- 60 a year, one for each robot's suction hand.
- It stands between the wrist's tool flange and a suction lance, and houses the vacuum pump.
- Datum: the flange face; lengths run toward the lance.
- Flange: ISO 9409-1-31.5-4-M5, with a 20 mm recess 5 mm deep, four M5 threads on a 31.5 mm circle and a 5 mm dowel on that circle.
- Lance: 54 mm flange with a 40.94 mm register, 2 mm long, and four M3 screws at 45° on a 48 mm circle.
- The pump, 24 mm in diameter, hangs on the lance and reaches 26 mm back from its flange face. Its lead comes through the middle of the wrist flange, and its exhaust air needs a way out.
- Load: up to 130 N sideways at the cup if it strikes a shelf, 174 mm beyond the lance's flange face.

A pot with a thick floor does all of this. The floor is 8 mm and takes the M5 screws from inside. A 19.94 mm spigot, 4 mm long, centres the block in the recess, and a hole beside the screws clears the dowel.

The 41 mm bore centres the lance's register and lets the M5 heads in. It is 36 mm deep, so 10 mm stays free behind the pump for its lead. A 6 mm hole through spigot and floor passes the lead in and the air out.

The block is 44 mm long and 54 mm square, with 6 mm chamfers. The lance's M3 threads lie in the corners, where more than 8 mm of metal stands outside them. The load makes 130 N × 0.218 m = 28 N m at the flange, which is little for these walls.

I turn bore and spigot from 6061 so that they share an axis, and then mill the outside square.

The model, in CadQuery:

```python
"""Pump block."""

import cadquery as cq

PITCH = {3: 0.5}
CORE = {3: 2.5}  # tap drills
CLEAR = {5: 5.5}
LEAD_IN = 0.5
SLIP = 0.06

ISO_PCD, ISO_RECESS, ISO_DOWEL = 31.5, (20, 5), 5  # ISO 9409-1-31.5-4-M5
TOOL_BORE = 6
ADAPTER_FLOOR = 8
ADAPTER_BORE = 41
ADAPTER_PCD = 48
BLOCK_HALF = 27
BLOCK_L = 44
BLOCK_CHAMFER = 6
SPIGOT_L = 4
THREAD, THREAD_DEPTH = 3, 8


def tool_root(body, length):
    """The bore, the floor's holes and the lance's threads; z runs from the flange face toward the lance."""
    floor = cq.Workplane("XY", origin=(0, 0, ADAPTER_FLOOR))
    end = cq.Workplane("XY", origin=(0, 0, length))
    return (
        body.copyWorkplane(end)
        .pushPoints([(0, 0)])
        .hole(ADAPTER_BORE, length - ADAPTER_FLOOR)
        .copyWorkplane(floor)
        .polarArray(ISO_PCD / 2, 45, 360, 4)
        .hole(CLEAR[5], ADAPTER_FLOOR)
        .pushPoints([(ISO_PCD / 2, 0)])
        .hole(ISO_DOWEL + 0.1, ADAPTER_FLOOR)
        .copyWorkplane(end)
        .polarArray(ADAPTER_PCD / 2, 45, 360, 4)
        .hole(THREAD, THREAD_DEPTH)
        .polarArray(ADAPTER_PCD / 2, 45, 360, 4)
        .hole(CORE[THREAD], THREAD_DEPTH + round(2 * PITCH[THREAD] + 0.4))
    )


def make_pump_block():
    case = (
        cq.Workplane("XY")
        .rect(2 * BLOCK_HALF, 2 * BLOCK_HALF)
        .extrude(BLOCK_L)
        .edges("|Z")
        .chamfer(BLOCK_CHAMFER)
        .faces("<Z")
        .workplane(origin=(0, 0, 0))
        .circle((ISO_RECESS[0] - SLIP) / 2)
        .extrude(SPIGOT_L)
        .faces("<Z")
        .edges()
        .chamfer(LEAD_IN)
    )
    case = tool_root(case, BLOCK_L)
    # the pump's lead comes in here, and its air goes out
    return case.faces("<Z").workplane(origin=(0, 0, 0)).hole(TOOL_BORE)


result = make_pump_block()
```
